We need the rod that carries one leg's hip mechanism behind the wearer's pelvis and lets us set its depth. Take the cross pin in the front holder as datum and measure backward.

- Holder: 20.1 mm bore, mouth at 21 mm, with 27 mm of room ahead of the pin. The 4 mm pin crosses the bore level.
- Sliding clamp: slit, 33 mm long, 20.1 mm bore. A 4 mm key screw enters level from the side, 15 mm behind the clamp's front face. The rod must stop that screw's centre at 40 and at 110 mm.
- A push-in cap, bought to suit, closes the rear end. Stay within 200 mm.

The leg's forward stop bends the rod with 80 Nm in the upright plane. It is used indoors, and mass matters. Ten a year.

A tube suits a bending load at low mass. Drawn 7075-T6, 20 mm outside with a 3 mm wall, fits both bores with 0.1 mm of play and has a section modulus of 597 mm³: 80,000/597 = 134 MPa, well inside the alloy's strength.

It is sawn to 182 mm: 14 mm ahead of the pin and 168 mm behind. At its rear setting the clamp ends at 128 mm, so it stays fully on the rod.

The key runs in a milled slot 4.3 mm wide and 74 mm long, whose ends stop the screw after 70 mm. The slot is only 2 mm deep. It leaves 1 mm of wall, so the tube stays closed and doesn't give when the clamp is tightened. Slot and 4.1 mm pin hole both lie at the sides, where upright bending stresses the tube least. Anodising finishes it.

CAD program (CadQuery, mm):

```python
"""Depth rod. X points forward, Y up and Z to the side; the cross pin, from which the brief measures backward, lies at x = 44."""

import cadquery as cq

DEPTH_SLIDE = (-62, 8)
SLIP = 0.1  # play of drawn rod and tube in their seats
ROD_D = 20
ROD_WALL = 3
ROD_BACK = -124
ROD_FRONT = 58
HOLDER_PIN_X = 44
KEY_X = -4
KEY_D = 4
KEY_DEPTH = 2
KEY_PLAY = 0.3
CROSS_PIN_D = 4


def key_travel(slide):
    """The centres of a keyway's ends, such that the key screw meets them at the ends of the slide."""
    return slide[0] + KEY_PLAY / 2, slide[1] - KEY_PLAY / 2


rod = (
    cq.Workplane("YZ", origin=(ROD_BACK, 0, 0))
    .circle(ROD_D / 2)
    .circle(ROD_D / 2 - ROD_WALL)
    .extrude(ROD_FRONT - ROD_BACK)
)

back, front = key_travel(DEPTH_SLIDE)
keyway = (  # the keyway is blind, so that the tube doesn't give in its clamp
    cq.Workplane("XY", origin=(KEY_X + (back + front) / 2, 0, KEY_DEPTH - ROD_D / 2))
    .slot2D(front - back + KEY_D + KEY_PLAY, KEY_D + KEY_PLAY)
    .extrude(-KEY_DEPTH)
)

pin_hole = (
    cq.Workplane("XY", origin=(HOLDER_PIN_X, 0, 0))
    .circle((CROSS_PIN_D + SLIP) / 2)
    .extrude(ROD_D, both=True)
)

result = rod.cut(keyway).cut(pin_hole)
```
